- Covers the front and sides of a prosthetic knee; takes kneeling and knocks. A clinic must be able to replace it.
- Datum: centre of the knee axis; x across, y rearward, z up, in mm.
- Shin skin to continue (z: half width, front): -47: 36, -46.5; -26: 36, -45.5; 0: 35.5, -42; 10: 35, -34; crown 18: 29.5, -8.
- Frame: bed 1.6 under that skin, up to z -1 in front and round the pivots at the sides. A sealant that peels holds the cap on it. Its front pocket has a half width of 24.8 down to z -27, then half an ellipse to z -47.8.
- Side covers meet it along (y, z): -38, -12; -30, -1.5; -19, -14; 5, -24; 24, -19.
- Round pivot caps, 26 across, lie on the knee axis at both sides.
- The knee head turns in the middle: in front its half width is 23, and it reaches 25.8 forward of the axis.
- Rain, immersion, -10 to 60 °C; 3,000 a year.

A rigid shell could crack when someone kneels on a stone, so the cap is injection moulded in TPU, which also bends enough to be peeled off for replacement.

Its 1.6 mm wall fills the step in the frame, so the skin runs on flush. The tongue has a half width of 24.5 mm and ends at z -47.5, which leaves a 0.3 mm seam to the pocket.

The middle is open for the knee head. The opening has a half width of 23.8 mm and reaches 26.6 mm forward, 0.8 mm clear of the head. This leaves a front shield with an arm over each side of the knee.

Each arm has a 26.6 mm hole for the pivot cap. Two slides in the mould form these holes, since they lie across the pull. A fine groove, 0.7 mm wide, runs up the front from z -12.

The part in build123d (millimetres):

```python
"""Knee cap."""

import functools
import math
from build123d import *

FRAME_END = -248
SHIN = [
    (FRAME_END, 20.5, -21, 21.5, 0, 2.2, 2.2, 78, 0.3),
    (-224, 22.5, -23, 26, 1, 2.25, 2.4, 80, 0.5),
    (-195, 25, -25.5, 34.5, 3, 2.3, 2.6, 80, 0.6),
    (-165, 28.5, -29, 45, 5, 2.3, 2.6, 78, 0.7),
    (-135, 33.5, -34, 50.5, 5, 2.25, 2.6, 75, 0.7),
    (-101, 35.5, -42, 51.5, 3, 2.3, 2.7, 68, 0.7),
    (-69, 36, -46, 49, 1, 2.45, 2.8, 56, 0.7),
    (-47, 36, -46.5, 42, 0, 2.5, 3, 48, 0.5),
    (-26, 36, -45.5, 30, 0, 2.5, 3.3, 44, 0),
    (-12, 35.7, -44, 23, 0, 2.5, 3.5, 44, 0),
    (0, 35.5, -42, 21, 0, 2.5, 3.5, 44, 0),
    (6, 35.3, -39, 20, 0, 2.5, 3.5, 44, 0),
    (10, 35, -34, 18, 0, 2.5, 3.4, 44, 0),
    (12, 34.6, -27, 16.5, 0, 2.5, 3.2, 44, 0),
    (14, 34, -19, 15, 0, 2.5, 3, 44, 0),
    (16.5, 32.3, -13, 11.5, 0, 2.6, 3, 44, 0),
    (18, 29.5, -8, 7, 0, 2.8, 3, 44, 0),
]
COVER_WALL = 1.6
SEAM_W = 0.7
SEAM_DEPTH = 0.35
CAP_SEAM_END = -12
REAR_EDGE = [(22, -8), (16, -18), (11.5, -34), (13, -52), (23, -71), (35, -84), (41, -101), (47, -114), (56, -118)]  # (y, z)
HORN_EDGE = [(-38, -12), (-34, -4), (-30, -1.5), (-25, -5), (-19, -14), (-9, -22), (5, -24), (24, -19)]
SHIELD_HALF, SHIELD_WAIST, SHIELD_END = 24.5, -27, -47.5  # the knee cap's tongue
HEAD_GAP, HEAD_SWEEP = 23.8, 26.6  # half width of the opening for the knee head, and its reach in front of the knee axis
CAP_RECESS_D = 26.6
FLANGE_SHOULDER = 16.4
FAR = 70  # past the side of the leg


def even(rows, count):
    """Rows at even steps, on curves that pass through the given ones and never overshoot them."""
    steps = [math.hypot(b[0] - a[0], max(abs(v - u) for u, v in zip(a[1:6], b[1:6]))) ** 0.6 for a, b in zip(rows, rows[1:])]
    rates = [[(v - u) / h for u, v in zip(a, b)] for a, b, h in zip(rows, rows[1:], steps)]
    slopes = [rates[0], *([2 * p * q / (p + q) if p * q > 0 else 0 for p, q in zip(a, b)] for a, b in zip(rates, rates[1:])), rates[-1]]
    out = []
    for i in range(count):
        s, k = i * sum(steps) / (count - 1), 0
        while k < len(steps) - 1 and s > steps[k]:
            s, k = s - steps[k], k + 1
        t, h = s / steps[k], steps[k]
        out.append([(1 + 2 * t) * (1 - t) ** 2 * a + t * (1 - t) ** 2 * h * p + t * t * (3 - 2 * t) * b + t * t * (t - 1) * h * q for a, b, p, q in zip(rows[k], rows[k + 1], slopes[k], slopes[k + 1])])
    return out


def limb_section(z, half, front, rear, mid, full_front, full_rear, crease=90, ridge=0, slant=0):
    """A section of the shin or thigh: two superellipses, with a crease on each side."""
    def spot(angle, side):
        s, c = math.sin(math.radians(angle)), math.cos(math.radians(angle))
        depth, power = (mid - front, full_front) if c > 0 else (rear - mid, full_rear)
        size = (abs(s) ** power + abs(c) ** power) ** (-1 / power)
        lift = ridge * max(0, 1 - abs(angle - crease) / 24) ** 2
        x = side * (half + lift) * size * s
        return Vector(x, mid - (depth + lift) * size * c, z - slant * x)

    edges = []
    for side, a, b, n in ((1, 0, crease, 5), (1, crease, 180, 8), (-1, 180, crease, 8), (-1, crease, 0, 5)):
        step = (b - a) / n
        ways = [(spot(a + step / 50, side) - spot(a, side)) * 50, (spot(b, side) - spot(b - step / 50, side)) * 50]
        edges.append(Edge.make_spline([spot(a + k * step, side) for k in range(n + 1)], ways, parameters=list(range(n + 1)), scale=False))
    return Wire(edges)


def lofted(rows, section=limb_section, count=18):
    return Solid.make_loft([section(*row) for row in even(rows, count)])


def inside_of(rows, wall):
    """Rows of a limb, one wall further in; under a crown they also sink."""
    out = []
    for k, (z, half, front, rear, *rest) in enumerate(rows):
        a, b = rows[max(k - 1, 0)], rows[min(k + 1, len(rows) - 1)]
        leans = [math.atan2(abs(a[i]) - abs(b[i]), b[0] - a[0]) for i in (1, 2, 3)]
        sink = wall * max(0, math.sin(leans[1]))
        less = [(wall - sink * math.sin(lean)) / math.cos(lean) for lean in leans]
        out.append((z - sink, half - less[0], front + less[1], rear - less[2], *rest))
    return out


@functools.cache
def shin(depth=0):
    """The shin's skin, or what lies so deep under it."""
    return lofted(inside_of(SHIN, depth)[3 if depth else 0:], count=34 if depth else 40)


def side_region(curve, *corners, grow=0):
    """All that lies, seen from the side, within a curve and the corners that close it."""
    with BuildPart(mode=Mode.PRIVATE) as region:
        with BuildSketch(Plane.YZ):
            with BuildLine():
                Spline(*[(y, z - grow) for y, z in curve])
                Polyline((curve[-1][0], curve[-1][1] - grow), *corners, (curve[0][0], curve[0][1] - grow))
            make_face()
        extrude(amount=FAR, both=True)
    return region.part


def shield_region(grow=0):
    """The knee cap's tongue, seen from the front."""
    with BuildPart(mode=Mode.PRIVATE) as region:
        with BuildSketch(Plane.XZ.offset(20)):
            with BuildLine():
                half = SHIELD_HALF + grow
                EllipticalCenterArc((0, SHIELD_WAIST), half, SHIELD_WAIST - SHIELD_END + grow, start_angle=180, arc_size=180)
                Polyline((half, SHIELD_WAIST), (half + 1, 30), (-half - 1, 30), (-half, SHIELD_WAIST))
            make_face()
        extrude(amount=FAR)
    return region.part


def rear_region():
    return side_region(REAR_EDGE, (FAR, REAR_EDGE[-1][1]), (FAR, REAR_EDGE[0][1]))


def horn_region(grow=0):
    return side_region(HORN_EDGE, (30, 34), (HORN_EDGE[0][0] - 2, 34), grow=grow)


def across(y, z, x=0, side=1):
    """A plane at x whose normal points out of that side of the leg."""
    return Plane((side * x, y, z), x_dir=(0, 1, 0), z_dir=(side, 0, 0))


def seam(at, size):
    """A fine groove, where a thin slab cuts the shin's skin."""
    with BuildPart(mode=Mode.PRIVATE) as groove:
        with Locations(at):
            Box(*size)
        add(shin(SEAM_DEPTH), mode=Mode.SUBTRACT)
    return groove.part


with BuildPart() as cap:
    add(shin())
    add(horn_region() + shield_region(), mode=Mode.INTERSECT)
    add(shin(COVER_WALL), mode=Mode.SUBTRACT)
    add(rear_region(), mode=Mode.SUBTRACT)
    with BuildSketch(Plane.XY.offset(-60)):  # the opening for the knee head
        with BuildLine():
            ThreePointArc((-HEAD_GAP, -FLANGE_SHOULDER - 0.5), (0, -HEAD_SWEEP), (HEAD_GAP, -FLANGE_SHOULDER - 0.5))
            Polyline((HEAD_GAP, -FLANGE_SHOULDER - 0.5), (HEAD_GAP, FAR), (-HEAD_GAP, FAR), (-HEAD_GAP, -FLANGE_SHOULDER - 0.5))
        make_face()
    extrude(amount=90, mode=Mode.SUBTRACT)
    with Locations(across(0, 0)):
        Cylinder(CAP_RECESS_D / 2, 2 * FAR, mode=Mode.SUBTRACT)
    add(seam((0, -FAR / 2, CAP_SEAM_END + FAR / 2), (SEAM_W, FAR, FAR)), mode=Mode.SUBTRACT)

result = cap.part
```
